Each belt-driven wheel of a pool cleaner turns on a fixed 6 mm steel axle, and this part, 80,000 a year, holds that axle on the frame's deck and lets the belt be tensioned. From the block's face towards the wheel (y = 0, y away from the wheel), the axle reaches in to y = 19 with a 5 mm groove at y = 13 to 15, the wheel's inner bearing needs a stop for its 10.2 mm inner ring at y = −5.5, and a shield with a 10.8 mm hole turns in between. The deck lies 10.1 mm below the axle, with two 4.2 x 19 mm screws at y = 6, 14.5 mm to either side, under 1.8 mm of washers, and vee teeth of 0.5 mm pitch along y; a jammed wheel pulls the belt with 82 N at y = −14, across the axle, and the block must shift 1.5 mm each way.

The belt pulls 20 mm ahead of the screws, so it both drags the block along the deck and twists it with 82 × 0.020 = 1.6 N m. Two screws 29 mm apart take the twist with about 57 N each. Vee teeth under both ears mesh with the deck's and stop the drag, while slots give 1.5 mm of travel each way.

Acetal is tough and holds its size in water. The block is moulded round the axle, and plastic filling the 5 mm groove anchors it without a further fastener. A sleeve 11.2 mm across leaves 2.6 mm round the steel.

A nose of 9.8 mm reaches out to the bearing. It touches only the inner ring and leaves 0.5 mm inside the shield's hole.

The ears lie 3 mm below the axle's height, so they are 7.1 mm thick and a 19 mm screw still enters the frame by about 10 mm. Pockets beside and below the axle keep thick places out of the moulding.

The model, in CadQuery:

```python
"""Axle block. Moulded round the axle; its origin is on the axle, at the face toward the wheel."""

import math
import cadquery as cq

WALL = 2.4
DRAFT = math.tan(math.radians(1))
LEAST = math.tan(math.radians(0.6))  # draft of ribs, bores and tall walls
LEAD_IN = 0.4
HEAD_D = 8
CLEAR_D = 4.6
GROOVE_D = 5
SHAFT_D = 6
TYRE_D = 175
AXLE_Z = TYRE_D / 2
PULLEY_Y = -53.8  # inner end of the teeth
BLOCK_Y, BLOCK_L, BLOCK_SCREW_X, BLOCK_SCREW_Y, BLOCK_STEP, BELT_SLIDE = -48.5, 22, 14.5, 6, 3, 1.5
BLOCK_HALF = BLOCK_SCREW_X + BELT_SLIDE + 5
BLOCK_NOSE_D, SERRATION, SERRATED_Y = 9.8, 0.5, (1.5, 10.5)  # vee teeth under each screw lock the block on the deck
FRAME_DECK = 75
DECK_TOP = FRAME_DECK + WALL


def box_corners(x0, x1, y0, y1):
    return [(x0, y0), (x1, y0), (x1, y1), (x0, y1)]


def shifted(points, inset):
    """The points of an anticlockwise outline moved inward."""
    count, moved = len(points), []
    for k, (x, y) in enumerate(points):
        (px, py), (qx, qy) = points[k - 1], points[(k + 1) % count]
        before, after = math.dist((px, py), (x, y)), math.dist((x, y), (qx, qy))
        ax, ay = (py - y) / before, (x - px) / before
        bx, by = (y - qy) / after, (qx - x) / after
        mitre = inset / (1 + ax * bx + ay * by)
        moved.append((x + (ax + bx) * mitre, y + (ay + by) * mitre))
    return moved


def drafted(points, start, end, radius=0, slope=DRAFT):
    """A loft between two outlines: the one at the end is smaller by the draft."""
    sections = []
    for height, inset in ((start, 0), (end, abs(end - start) * slope)):
        ring = shifted(points, inset)
        section = cq.Sketch().polygon([*ring, ring[0]])
        if radius:
            section = section.vertices().fillet(radius)
        sections.append(section.moved(cq.Location((0, 0, height))))
    return cq.Workplane("XY").placeSketch(*sections).loft(ruled=True)


def serrations(x, half, y0, y1, z):
    """A patch of vee teeth that run along y and hang under the height z."""
    count = round(half / SERRATION)
    teeth = [(x + k * SERRATION / 2, z - SERRATION / 2 * (k % 2)) for k in range(-2 * count, 2 * count + 1)]
    return (
        cq.Workplane("XZ", origin=(0, y0, 0))
        .polyline([*teeth, (teeth[-1][0], z + 0.5), (teeth[0][0], z + 0.5)])
        .close()
        .extrude(y0 - y1)
    )


def block_slot():
    """The block slides on its screws to tension the belt."""
    half = CLEAR_D / 2 + 0.1
    slot = box_corners(BLOCK_SCREW_X - half - BELT_SLIDE, BLOCK_SCREW_X + half + BELT_SLIDE,
                       BLOCK_SCREW_Y - half, BLOCK_SCREW_Y + half)
    return drafted(slot, 0, DECK_TOP - AXLE_Z - SERRATION, radius=half - 0.2, slope=LEAST)


def block_step():
    """Both ears are lower, so that the screws reach deep enough into the frame."""
    inner = BLOCK_SCREW_X - BELT_SLIDE - HEAD_D / 2 - 1.4
    return drafted(box_corners(inner, BLOCK_HALF + 2, -2, BLOCK_L + 2), 0, -BLOCK_STEP, slope=3 * DRAFT)


foot, ear, sleeve = DECK_TOP - AXLE_Z, BLOCK_HALF, SHAFT_D / 2 + 2.6
plan = [(-ear, 0), (ear, 0), (ear, 11.5), (7, BLOCK_L), (-7, BLOCK_L), (-ear, 11.5)]
block = drafted(plan, 0, foot, radius=4)

barrel = (
    cq.Workplane("XZ", origin=(0, -1, 0))
    .circle(sleeve)
    .extrude(-(BLOCK_L + 2))
    .intersect(drafted(box_corners(-ear, ear, 0, BLOCK_L), 0, sleeve + 1))
)
block = block.union(barrel)

pocket = drafted(
    [(sleeve + 0.4, 2.2), (BLOCK_SCREW_X - 6.2, 2.2), (BLOCK_SCREW_X - 6.2, 10.8), (BLOCK_SCREW_X + 2, 10.8),
     (BLOCK_SCREW_X + 2, 12), (sleeve + 0.4, 19.8)],
    0, foot + WALL, slope=LEAST,
)
block = block.cut(pocket).cut(pocket.mirror("YZ"))

nose = PULLEY_Y - 0.2 - BLOCK_Y  # the wheel's inner bearing stops on it
block = block.union(
    cq.Workplane("XY")
    .polyline([(0, 1), (BLOCK_NOSE_D / 2, 1), (BLOCK_NOSE_D / 2, nose + LEAD_IN),
               (BLOCK_NOSE_D / 2 - LEAD_IN, nose + 0.05), (0, nose)])
    .close()
    .revolve(360, (0, 0, 0), (0, 1, 0))
)

teeth = serrations(BLOCK_SCREW_X, 5, *SERRATED_Y, foot)
block = block.union(teeth).union(teeth.mirror("YZ"))

for tool in (block_slot(), block_step()):
    block = block.cut(tool).cut(tool.mirror("YZ"))

block = block.cut(drafted(box_corners(-3.4, 3.4, 2.4, BLOCK_L - 2.4), foot, -sleeve, radius=1))

# the groove anchors the axle in the block
r, root = SHAFT_D / 2, BLOCK_L - 3
axle = (
    cq.Workplane("XY")
    .polyline([(0, nose - 1), (r, nose - 1), (r, root - 6), (GROOVE_D / 2, root - 6), (GROOVE_D / 2, root - 4),
               (r, root - 4), (r, root - LEAD_IN), (r - LEAD_IN, root), (0, root)])
    .close()
    .revolve(360, (0, 0, 0), (0, 1, 0))
)
result = block.cut(axle)
```
